This part closes the top of an unvented, fanless electronics case and gives off part of its heat to still air. Take z from the case's underside and x, y from its centre.

The case is 136 mm wide (y) and 38.5 mm high, with 2 mm chamfers at the upper edges; the length between the end plates is 105 mm. The base's side walls end at z 32.7, with inner faces at y ±66. The cover must go on straight down.

End plates bring M3 screws at y ±62.5, z 33, on both ends, and at y ±29.5, z 33, on the -x end, where the one at y -29.5 is pulled with 115 N.

A metal block carrying 2 W from a chip is screwed up against a seat at z 28.9. Its two M3 screws, at x -30.5 and -13.5, y 0, reach 6 mm past the seat. At y 0, near the +x end, a network jack reaches up to z 26.8. Make 4,000 a year.

A constant section along x suits an extrusion in 6063-T6, sawn, drilled, tapped and powder coated, with the block's seat left bare so that heat crosses metal to metal.

The edges rest on the base's walls, and lips reach 2.7 mm down inside them with 0.5 mm play, enough for the coat on both parts. The same lips hold the corner screw channels, and two more channels hang at y ±29.5. All are slit open, which keeps the die free of enclosed cores.

A 6 mm wide rib runs down the middle to z 28.9. It is 7.6 mm deep, so the block's screws get their 6 mm of thread without breaking through the 2 mm skin, and it clears the network jack by 2.1 mm.

Outside, a 50 mm flat band lies between two bands of ten grooves, 2.5 mm wide and 2 mm deep, over a 1.5 mm root. They add some surface.

The model, in FreeCAD:

```python
"""Cover."""

import FreeCAD as App
import Part
from FreeCAD import Vector

WIDTH, DEPTH, HEIGHT = 108, 136, 38.5
PLATE, CORNER, SEAM_Z, DIE_R = 1.5, 2, 32.7, 0.4
LENGTH, SIDE = WIDTH - 2 * PLATE, DEPTH / 2
FLAT_BAND, GROOVES, GROOVE_PITCH, GROOVE_W = 50, 10, 4.1, 2.5
WALL, GROOVE_DEPTH, GROOVE_ROOT = 2, 2, 1.5
LIP_PLAY = 0.5  # between the cover's lips and the base's walls
BOSS_INSET, BOSS_R, BOSS_SLIT = 5.5, 3, 1.3  # screw channels
BOSS = BOSS_INSET + BOSS_R
RIB_Y = 29.5  # two further channels, for the inner screws of the end plate at -x
COVER_SCREWS = [(way * (SIDE - BOSS_INSET), HEIGHT - BOSS_INSET) for way in (-1, 1)]  # y, z
COVER_RIBS = [(way * RIB_Y, HEIGHT - BOSS_INSET) for way in (-1, 1)]
M3 = 3
M3_CORE = 2.5
TAP_DEPTH = 9
TAP_MOUTH = 3.8
STANDOFF_H = 12
BOARD_T = 1.6
BOARD_TOP = STANDOFF_H + BOARD_T
CHIP_AT = (-22, 0)
CHIP_H = 0.9
BLOCK_W = 12
PAD_T = 3
PAD_SQUEEZE = 0.6
PAD_Z = BOARD_TOP + CHIP_H - PAD_SQUEEZE
BLOCK_Z = PAD_Z + PAD_T
SEAT_Z = BLOCK_Z + BLOCK_W  # the underside of the cover's middle rib, to which the block is screwed
BLOCK_SCREWS = (-8.5, 8.5)
SEAT_TAP = 6.8
SEAT_DRILL = 7.6

X_AXIS, Z_AXIS = Vector(1, 0, 0), Vector(0, 0, 1)


def screw_channel(at, angle):
    """An extruded channel at the tap's core size, open toward the given angle."""
    reach = BOSS_R + DIE_R
    slit = Part.makeBox(LENGTH, reach, BOSS_SLIT, Vector(-LENGTH / 2, 0, -BOSS_SLIT / 2))
    channel = Part.makeCylinder(M3_CORE / 2, LENGTH, Vector(-LENGTH / 2, 0, 0), X_AXIS).fuse(slit)
    return channel.rotated(Vector(0, 0, 0), X_AXIS, angle).translated(Vector(0, *at))


def die_corner(edge):
    """The half section's square corners, without its middle, its screw boss and the crisp chamfer."""
    y, z = edge.CenterOfMass.y, edge.CenterOfMass.z
    nose = abs(y - (SIDE - BOSS)) < 0.01 and abs(z - (HEIGHT - BOSS)) < 0.01
    bevel = y + z > SIDE + HEIGHT - CORNER - 0.01
    return y > 0.01 and not nose and not bevel


def cover_profile():
    lip, band, under = SIDE - WALL - LIP_PLAY, FLAT_BAND / 2 - WALL, HEIGHT - GROOVE_DEPTH - GROOVE_ROOT
    grooves = [
        Part.makeBox(
            LENGTH, GROOVE_W, 2 * GROOVE_DEPTH,
            Vector(-LENGTH / 2, FLAT_BAND / 2 + k * GROOVE_PITCH, HEIGHT - GROOVE_DEPTH),
        )
        for k in range(GROOVES)
    ]
    rib_h = BOSS - GROOVE_DEPTH - GROOVE_ROOT
    rib = Part.makeBox(LENGTH, 2 * BOSS_R, rib_h, Vector(-LENGTH / 2, RIB_Y - BOSS_R, under - rib_h))
    section = [
        (0, HEIGHT), (0, SEAT_Z), (BOSS_R, SEAT_Z), (BOSS_R, HEIGHT - WALL), (band, HEIGHT - WALL), (band, under),
        (SIDE - BOSS, under), (SIDE - BOSS, HEIGHT - BOSS), (lip, HEIGHT - BOSS), (lip, SEAM_Z), (SIDE, SEAM_Z),
        (SIDE, HEIGHT - CORNER), (SIDE - CORNER, HEIGHT),
    ]
    outline = Part.makePolygon([Vector(-LENGTH / 2, y, z) for y, z in section + section[:1]])
    half = Part.Face(outline).extrude(Vector(LENGTH, 0, 0))
    half = half.cut(grooves).fuse(rib).removeSplitter()

    lengthwise = [edge for edge in half.Edges if abs(edge.CenterOfMass.x) < 0.01]
    half = half.makeFillet(DIE_R, [edge for edge in lengthwise if die_corner(edge)])
    nose = Vector(0, SIDE - BOSS, HEIGHT - BOSS)
    nose_edge = min(half.Edges, key=lambda edge: edge.CenterOfMass.distanceToPoint(nose))
    half = half.makeFillet(BOSS_R, [nose_edge])

    half = half.cut(screw_channel(COVER_SCREWS[1], 225)).cut(screw_channel(COVER_RIBS[1], 270))
    return half.fuse(half.mirror(Vector(0, 0, 0), Vector(0, 1, 0))).removeSplitter()


def tapped_hole(at, direction, depth):
    """An M3 thread with a 90 degree countersink at its mouth."""
    thread = Part.makeCylinder(M3 / 2, depth, at, direction)
    mouth = Part.makeCone(TAP_MOUTH / 2, 0, TAP_MOUTH / 2, at, direction)
    return thread.fuse(mouth)


block_screws = [Vector(CHIP_AT[0] + x, CHIP_AT[1], SEAT_Z) for x in BLOCK_SCREWS]

cover = cover_profile()
for y, z in COVER_SCREWS + COVER_RIBS:
    cover = cover.cut(tapped_hole(Vector(-LENGTH / 2, y, z), X_AXIS, TAP_DEPTH))
for y, z in COVER_SCREWS:
    cover = cover.cut(tapped_hole(Vector(LENGTH / 2, y, z), -X_AXIS, TAP_DEPTH))
for at in block_screws:
    cover = cover.cut(tapped_hole(at, Z_AXIS, SEAT_TAP))
    cover = cover.cut(Part.makeCylinder(M3_CORE / 2, SEAT_DRILL, at, Z_AXIS))

result = cover.removeSplitter()
Part.show(result)
```
